This part joins the turning half of an outrunner motor to its propeller, at up to 50,000 rpm, 13.9 mN m and 1.9 N of thrust. Heights are from the motor's mounting face: a steel ring, 16.3 mm outside and 14.8 mm inside, ends at 9.0 mm; twelve magnets 3 mm wide line it, end at 8.2 mm and must be evenly spaced and kept from creeping round; the fixed windings reach 8.5 mm, inside a stator of 13 mm diameter that ends at 7.7 mm. The shaft has a 2.02 mm collar above a flange that ends at 8.8 mm, and the propeller's 9.2 mm hub seats at 10.8 mm with two M2 screws, 5 mm apart, that reach 2 mm past the seat. Cooling air has to pass through, and 20,000 are made a year.

Ring, shaft and propeller must share one axis, so the spigot and the shaft's bore are turned in one chucking. 7075 gives light weight and sound M2 threads in only 2 mm of depth, where the screws end flush and 0.3 mm clear of the windings.

A 14.83 mm spigot, 0.8 mm long, is a light press fit in the ring. Below it stands a comb of twelve teeth with 3.05 mm gaps. It spaces the magnets and takes their torque; bonded to comb and ring, they also lock the two together. The recess inside is 13.5 mm across and clears the stator by 0.25 mm.

The shaft's bore is 2 mm H7, pressed on up to the flange. Six curved windows, 2 mm wide, lie just outside the hub, so it doesn't cover them. The outer face is a cone down to the 9.6 mm seat, which saves turning mass.

CAD program (CadQuery, mm):

```python
"""Bell cap. The spoked end of the bell, in the motor's frame."""

import math

import cadquery as cq

TUBE_END = 8
BELL_D, BELL_BORE, BELL_AT, BELL_H = 16.3, 14.8, 4, 5  # the ring's wall carries half a pole's flux at under 1.7 T
POLES = 12
MAGNET_R = 6.73
MAGNET_W = 3
COMB_H, COMB_GAP = 0.8, MAGNET_W + 0.05  # teeth on the cap's spigot, which space the magnets and take their torque
SPIGOT_D, SPIGOT_H, CAP_RIM, CAP_SEAT, CAP_SEAT_D, CAP_RECESS_D, CAP_FLOOR = BELL_BORE + 0.03, 0.8, 0.3, 10.8, 9.6, 13.5, 8.8
CAP_BORE = 2
CAP_LEAD_IN = 0.15
CAP_WINDOWS, WINDOW_R, WINDOW_W, WINDOW_ARC = 6, 5.7, 2, 26
PROP_SCREWS = 5


def turned(points):
    """The solid of a profile of (radius, z) about Z."""
    return cq.Workplane("XZ").polyline(points).close().revolve(360, (0, 0, 0), (0, 1, 0))


def polar(radius, angle):
    """The point at a radius and an angle in degrees."""
    return radius * math.cos(math.radians(angle)), radius * math.sin(math.radians(angle))


end, spigot, bore = BELL_AT + BELL_H, SPIGOT_D / 2, CAP_BORE / 2
tips = end - SPIGOT_H - COMB_H
cap = turned([(bore, CAP_FLOOR + CAP_LEAD_IN), (bore + CAP_LEAD_IN, CAP_FLOOR), (CAP_RECESS_D / 2, CAP_FLOOR), (CAP_RECESS_D / 2, tips), (spigot - 0.15, tips), (spigot, tips + 0.15),
              (spigot, end), (BELL_D / 2, end), (BELL_D / 2, end + CAP_RIM), (CAP_SEAT_D / 2, CAP_SEAT), (bore, CAP_SEAT)])

gaps = (
    cq.Workplane("XY", origin=(0, 0, tips))
    .polarArray(MAGNET_R + 0.5, 0, 360, POLES)
    .rect(1.4, COMB_GAP)
    .extrude(COMB_H)
)
cap = cap.cut(gaps)

cap = (
    cap.faces(">Z").workplane(origin=(0, 0, 0))
    .pushPoints([(-PROP_SCREWS / 2, 0), (PROP_SCREWS / 2, 0)])
    .hole(2)
)

inner, outer, half = WINDOW_R - WINDOW_W / 2, WINDOW_R + WINDOW_W / 2, WINDOW_ARC / 2
window = (
    cq.Workplane("XY", origin=(0, 0, TUBE_END))
    .moveTo(*polar(outer, -half))
    .threePointArc((outer, 0), polar(outer, half))
    .tangentArcPoint(polar(inner, half), relative=False)
    .threePointArc((inner, 0), polar(inner, -half))
    .tangentArcPoint(polar(outer, -half), relative=False)
    .close()
    .extrude(4)
)
for i in range(CAP_WINDOWS):
    cap = cap.cut(window.rotate((0, 0, 0), (0, 0, 1), (i + 0.5) * 360 / CAP_WINDOWS))

result = cap
```
